Under each motor of a spraying drone sits a round housing, 70 mm outside and 66 mm inside, open at the bottom. This part closes it and takes about 12 W from the speed controller inside into the propeller's downwash. From the motor axis, the housing has four M3 threads on a 30 mm radius, at 45° to the branch. The controller board is carried 2 mm above the part by M2.5 screws at (0, 26) and (6, −25.5), and a 5 mm light pipe shows its lamp at (−11, −18). A soft silicone pad, 16 x 36 mm and squeezed from 2.5 to 2 mm, fills the gap under the board's transistors and passes their heat to the part. On half of the housings a light nozzle bracket hangs from the same four M3 screws. Condensed water must be able to leave. The shop builds 1,200 housings a year.

Heat decides the material: the controller has no air flow of its own, so its lid is also its heat sink. A flat aluminium disc gives 38 cm² of outer face and needs no mould. A nozzle bracket shades much of that face from the downwash, so those controllers need a temperature test.

I laser-cut it from 2.5 mm 5052-H32 sheet. That thickness spreads the heat from the transistors and holds more than five turns of M2.5 thread, so the board screws straight to the cover and both come off as one unit. The disc matches the housing's 70 mm outside.

Four 3.4 mm holes take the M3 screws, and a 5 mm hole holds the light pipe. Two 3 mm holes, 29 mm to each side of the middle and close to the housing's wall, let water drain.

CAD program (FreeCAD, mm):

```python
"""Base cover."""

import math
import FreeCAD as App
import Part
from FreeCAD import Vector

POD_D = 70
BOSS_R = 30
BOSSES = [(BOSS_R * math.cos(math.radians(a)), BOSS_R * math.sin(math.radians(a))) for a in (45, 135, 225, 315)]
WEEP_D, WEEPS = 3, [(29, 0), (-29, 0)]  # drain holes in the cover
COVER_T = 2.5
ESC_HOLES = [(0, 26), (6, -25.5)]
LAMP_AT = (-11, -18)
LAMP_D = 5


def holes(points, radius):
    return [Part.makeCylinder(radius, COVER_T + 2, Vector(x, y, -1)) for x, y in points]


cover = Part.makeCylinder(POD_D / 2, COVER_T)
cover = cover.cut(
    holes(BOSSES, 1.7)
    + holes(ESC_HOLES, 1.25)
    + holes([LAMP_AT], LAMP_D / 2)
    + holes(WEEPS, WEEP_D / 2)
)

result = cover
Part.show(result)
```
